- Upright back member of a facade robot's frame; it carries a group of cup carriers that tilts 2° either way.
- Datum: tilt axis on the front seat plane; x sideways, z up.
- Behind: four 50 mm square aluminium tubes, front faces 10 mm behind the datum, at z = -530, -165, 395 and 527.
- Pivot housing at the datum: 90 mm flange, 60 mm body reaching 18 mm back, four M6 on a 75 mm circle.
- Four 44 mm guide bobbins with M8 screws at (±92, ±360).
- Fixed M10 cylinder stud at (-115, -300). A moving 22 mm stud passes at (100, -300) and swings 11 mm either way.
- Servo shelf, 130 mm wide, welded in front at x = 22, top at z = -441.
- M6 panel posts at (±90, -535) and (±90, 515).
- Hoses pass near (-46, -230), motor cables near (-20 to 55, 190).
- Load: 1,100 N square to the plate, 365 N m of tipping.
- Outdoors, wet. One a year.

All seats must lie in one plane after the frame is welded, so the plate starts 2 mm proud of the datum: 12 mm of 6061, laser-cut to 280 × 1,107 mm. It reaches across all four tubes and welds to them.

After welding, only the seats are spot-faced 2 mm deep: 94 mm for the housing, 48 mm for each bobbin, 34 mm for the stud's nut. That is far less milling than the whole face, and the holes drilled then are true to the seats.

With 1,100 N at the pivot, between tubes 560 mm apart, the bending is 1,100 × 165 × 395 / 560 = 128 N m. Beside the 60.5 mm housing hole about 219 × 10 mm remains, which sees 35 MPa. Welded 6061 yields near 110 MPa.

The bobbins take the tipping: 365 / 0.72 = 507 N on the upper pair, and as much the other way on the lower. The lower pair stands between tubes 365 mm apart and bends the plate by 507 × 170 × 195 / 365 = 46 N m. The 164 × 10 mm left there beside window and screw holes sees 17 MPa. The upper pair is 35 mm from a tube's middle and adds only 5 N m at the pivot.

A 50 mm hole leaves the moving stud 3 mm at full tilt. Two windows, 160 × 200 and 100 × 190 mm, let cables and hoses through.

CAD program (CadQuery, mm):

```python
"""Spine."""

import math
import cadquery as cq

SIDES = (-1, 1)
CLEAR = {3: 3.4, 4: 4.5, 5: 5.5, 6: 6.6, 8: 9, 10: 11, 12: 13.5}  # ISO 273 medium holes
PLATE = 10
BODY_HALF = 600
ROOF_T = 3
FRAME_TOP = BODY_HALF - ROOF_T
TUBE = 50
FOOT_TUBE_Z = -485
SPINE_HALF = 140
SPOT_FACE = 2
SPINE_SEATS = {"housing": 94, "bobbin": 48, "nut": 34}
BACK_POSTS = [(s * 90, z) for s in SIDES for z in (-490, 560)]
MODULE_Z = 45
TILT_ARM = 300
TILT_STUD_X = (-115, 100)
HOUSING_D = 60
HOUSING_BOLTS = 75
BOBBINS = [(a * 92, b * 360) for a in SIDES for b in SIDES]


def square(diameter, centre=(0, 0)):
    """Four bolts on a circle, at 45 degrees."""
    half = diameter / 2 / math.sqrt(2)
    return [(centre[0] + a * half, centre[1] + b * half) for a in SIDES for b in SIDES]


def window(spot, w, h, radius, amount):
    x, z = spot
    return cq.Workplane("XZ", origin=(x, SPOT_FACE, z)).rect(w, h).extrude(amount).edges("|Y").fillet(radius)


t = PLATE + SPOT_FACE
bottom, top = FOOT_TUBE_Z - TUBE / 2 - MODULE_Z, FRAME_TOP - MODULE_Z

# Drawn in x and z on the spot face, extruded toward -y
plate = (
    cq.Workplane("XZ", origin=(0, SPOT_FACE, 0))
    .moveTo(0, (bottom + top) / 2)
    .rect(2 * SPINE_HALF, top - bottom)
    .extrude(t)
    .cut(window((0, 200), 160, 200, 30, t))
    .cut(window((-15, -300), 100, 190, 20, t))  # the inner carriers' sleeves pass here
)

for seat, spots in (("housing", [(0, 0)]), ("bobbin", BOBBINS), ("nut", [(TILT_STUD_X[0], -TILT_ARM)])):
    plate = plate.pushPoints(spots).circle(SPINE_SEATS[seat] / 2).cutBlind(SPOT_FACE)

for spots, d in (
    ([(0, 0)], HOUSING_D + 0.5),
    ([(TILT_STUD_X[1], -TILT_ARM)], 50),
    ([(TILT_STUD_X[0], -TILT_ARM)], CLEAR[10]),
    (BOBBINS, 8),
    (square(HOUSING_BOLTS), 6),
    ([(x, z - MODULE_Z) for x, z in BACK_POSTS], 6),
):
    plate = plate.pushPoints(spots).circle(d / 2).cutBlind(t)

result = plate
```
